Cooling air enters a drive from below, up to 0.149 m³/s. The duct's lower end needs a guard that lets this air in and keeps a 12 mm finger out.

Measure x from the middle, y back from the case's front face and z up from its lower edge.

- Duct walls: deck at y 163.5, back panel at y 298.5, sides 458 apart. Folds of deck and back run up the sides as far as y 184 and from y 278.
- Sides: holes 4.1 at y 205 and 257, z 60.
- Wall bracket: a ledge with its top at z 48 runs under the guard's rear edge, over x ±176, from y 278.5 back.
- Capacitor cradle: fills x ±175 from z 60 upward, between the deck and y 270.5.

The cabinet's air reaches 50 °C, and pumps shake it at 10 to 55 Hz. Quantity: 2,000 a year.

Slots 8 mm wide stop a 12 mm finger. There are 87 of them, 34 mm long, in three rows. The bracket's ledge covers the ends of some rear slots, which leaves about 0.022 m² open, so the air enters at 0.149 / 0.022 = 6.8 m/s.

With so many equal openings, punching suits the part better than cutting each outline. One rectangular tool on the turret makes every slot, and the blank is then bent on the brake. It is 1.5 mm galvanised sheet, which needs no paint.

Punching tends to bow a sheet. Webs of 7 mm between slots and 6 mm between rows, with 22 mm folds at the edges, keep it flat. The rear and end folds point up. The front one points down, because 22 mm upward would run into the capacitor cradle.

The end folds carry the rivets and run from y 186 to 276, between the folds of deck and back. The plate lies on the bracket's ledge at z 48.

CAD program (CadQuery, mm):

```python
"""Inlet guard. X and Y are the case's; Z = 0 is the plate's underside, 48 above the case's lower edge."""

import cadquery as cq


def pair(half):
    return (-half, half)


RIVET_HOLE = 4.1
WIDTH = 465
DEPTH = 300
SHEET = 1.5
CASE_X = 230.5
INNER_X = CASE_X - SHEET
INNER_BACK = DEPTH - SHEET
LAP = 22
DECK_Y = 162
DUCT_LAP_Y = (186, 276)
DUCT_Y = (DECK_Y + SHEET + 0.5, INNER_BACK - 0.5)
DUCT_MIDDLE = sum(DUCT_Y) / 2
GUARD_Z, GUARD_SLOT, GUARD_CORNER, GUARD_PITCH = 48, (8, 34), 1, (15, 40)  # wide webs and deep folds keep the punched guard flat
GUARD_RIVETS = [(205, GUARD_Z + 12), (257, GUARD_Z + 12)]
BRACKET_LIP_X = 176


def across(along, start, end):
    """The plane of a section drawn along X or Y, from which it is extruded over start to end."""
    if along == "X":
        return cq.Workplane("XZ", origin=(0, end, 0))
    return cq.Workplane("YZ", origin=(start, 0, 0))


def flange(side, at, limits, height, t):
    """A flange on that side of a plate lying on Z = 0, its outside at `at`; a negative height folds it down."""
    out = 1 if side[0] == "+" else -1
    up = 1 if height > 0 else -1
    outer, inner = (0, t) if height > 0 else (t, 0)
    tip = outer + height
    start, end = limits
    return (
        across(side[1], start, end)
        .moveTo(at - out * 2.5 * t, outer)
        .lineTo(at - out * 2 * t, outer)
        .tangentArcPoint((at, outer + up * 2 * t), relative=False)
        .lineTo(at, tip)
        .lineTo(at - out * t, tip)
        .lineTo(at - out * t, outer + up * 2 * t)
        .tangentArcPoint((at - out * 2 * t, inner), relative=False)
        .lineTo(at - out * 2.5 * t, inner)
        .close()
        .extrude(end - start)
    )


span = pair(INNER_X - 2 * SHEET)
slot = cq.Sketch().rect(*GUARD_SLOT).vertices().fillet(GUARD_CORNER)
rivets = (
    cq.Workplane("YZ")
    .pushPoints([(y, z - GUARD_Z) for y, z in GUARD_RIVETS])
    .circle(RIVET_HOLE / 2)
    .extrude(WIDTH, both=True)
)

guard = (
    cq.Workplane("XY")
    .center(0, DUCT_MIDDLE)
    .rect(span[1] - span[0], DUCT_Y[1] - DUCT_Y[0] - 4 * SHEET)
    .extrude(SHEET)
    .rarray(*GUARD_PITCH, 29, 3)
    .placeSketch(slot)
    .cutBlind(SHEET)
    .union(flange("-Y", DUCT_Y[0], pair(BRACKET_LIP_X), -LAP, SHEET))
    .union(flange("+Y", DUCT_Y[1], span, LAP, SHEET))
    # the two flanges by which the guard is riveted between the sides
    .union(flange("-X", -INNER_X, DUCT_LAP_Y, LAP, SHEET))
    .union(flange("+X", INNER_X, DUCT_LAP_Y, LAP, SHEET))
    .cut(rivets)
)

result = guard
```
